- We need 2,000 cooling fans a year, one for each 2 hp motor. The fan sits on the rear end of the motor's shaft, under a cover.
- Shaft: 16 mm, with a flat 6.5 mm from its axis. The step where the flat begins is the datum and stops the fan; "out" is away from the motor.
- A retaining clip, 23 mm across, holds the fan. Its near face lies 10.15 mm out, and it is pushed on sideways.
- Air enters through slots in the cover, within 51 mm of the axis. It must leave at the fan's rim, from where the cover leads it back along the motor.
- Room: the motor's end shield lies 3 mm inside the datum, the cover's inner face 34.5 mm out. Two posts leave a free circle of 139.6 mm.
- Speed 1,750 rpm in either direction, 16 hours a day, in air of up to 40 °C.

The direction of rotation depends on how the motor is wired, so the nine blades are straight and radial and move the same air either way. They stand on a 132 mm disc, which turns the incoming air outward and clears the posts by 3.8 mm.

Injection moulding in glass-filled nylon suits this shape: blades and hub stand along the axis, so a plain two-part mould releases them. The centrifugal stress is low. The rim runs at 0.066 x 183 = 12.1 m/s, which gives about 1,360 x 12.1² = 0.2 MPa.

With the disc, the blades are 24 mm high outside but only 9 mm within a radius of 30 mm. That is below the clip, which can so be slid in from the side.

The hub is 10 mm long and has 0.15 mm of end play. Its D-shaped bore drives on the flat and narrows from 16.2 mm at the disc to 16.0 mm at the clip. This is the mould's draft, and the wide end goes onto the shaft first. The disc is 2.5 mm thick and the blades 2.2 mm at their roots, with 1.25 mm radii where they meet.

The model, in FreeCAD:

```python
"""Fan."""

import math
import FreeCAD as App
import Part
from FreeCAD import Vector

FAN_D = 132
BLADE_H = 24
FAN_L = 10
FAN_WALL = 2.5
BLADES = 9
FAN_BORE = 16
FAN_FLAT = 6.5


def outline(points):
    """A face through the points (x, z) on the XZ plane."""
    corners = [Vector(x, 0, z) for x, z in points]
    return Part.Face(Part.makePolygon(corners + corners[:1]))


def fan_bore():
    """The D-shaped bore, which is the shaft's size at its narrow end."""
    bore = Part.makeCone(FAN_BORE / 2 + 0.1, FAN_BORE / 2, FAN_L)
    flat = outline([(-FAN_BORE, 0), (FAN_FLAT + 0.1, 0), (FAN_FLAT, FAN_L), (-FAN_BORE, FAN_L)])
    flat.translate(Vector(0, -FAN_BORE, 0))
    return bore.common(flat.extrude(Vector(0, 2 * FAN_BORE, 0)))


def fan_blade():
    """The blade along +x, with a draft of 0.8 degrees on all four sides."""
    middle = (FAN_D + FAN_BORE) / 4
    x = ((FAN_D - FAN_BORE) / 2 - 3.5) / 2
    y = (FAN_WALL - 0.3) / 2
    draft = BLADE_H * math.tan(math.radians(0.8))
    # A wedge narrows along y, so it is stood up afterwards
    blade = Part.makeWedge(
        middle - x, 0, -y, -y + draft, middle - x + draft,
        middle + x, BLADE_H, y, y - draft, middle + x - draft,
    )
    blade.rotate(Vector(0, 0, 0), Vector(1, 0, 0), 90)
    return blade


disc = Part.makeCone(FAN_D / 2, FAN_D / 2 - 0.05, FAN_WALL)
hub = Part.makeCone(FAN_BORE / 2 + FAN_WALL + 0.3, FAN_BORE / 2 + FAN_WALL, BLADE_H)
blade = fan_blade()
blades = [blade.rotated(Vector(0, 0, 0), Vector(0, 0, 1), i * 360 / BLADES) for i in range(BLADES)]
fan = disc.fuse(hub).removeSplitter().fuse(blades).removeSplitter()

on_disc = [
    e for e in fan.Edges
    if all(abs(v.Z - FAN_WALL) < 1e-4 and math.hypot(v.X, v.Y) < FAN_D / 2 - 1 for v in e.Vertexes)
]
on_hub = [
    e for e in fan.Edges
    if FAN_L < e.CenterOfMass.z < BLADE_H - 1
    and math.hypot(e.CenterOfMass.x, e.CenterOfMass.y) < FAN_BORE
]
fan = fan.makeFillet(FAN_WALL / 2, on_disc + on_hub)

inlet = outline([
    (0, FAN_L),
    (FAN_BORE / 2 + FAN_WALL, FAN_L),
    (FAN_BORE / 2 + FAN_WALL + 2, FAN_L - 1),
    (30, FAN_L - 1),
    (45, BLADE_H),
    (0, BLADE_H),
])
# The seam of the revolved faces lies between two blades
inlet.rotate(Vector(0, 0, 0), Vector(0, 0, 1), 180 / BLADES)
fan = fan.cut(inlet.revolve(Vector(0, 0, 0), Vector(0, 0, 1), 360))
fan = fan.cut(fan_bore())

result = fan
Part.show(result)
```
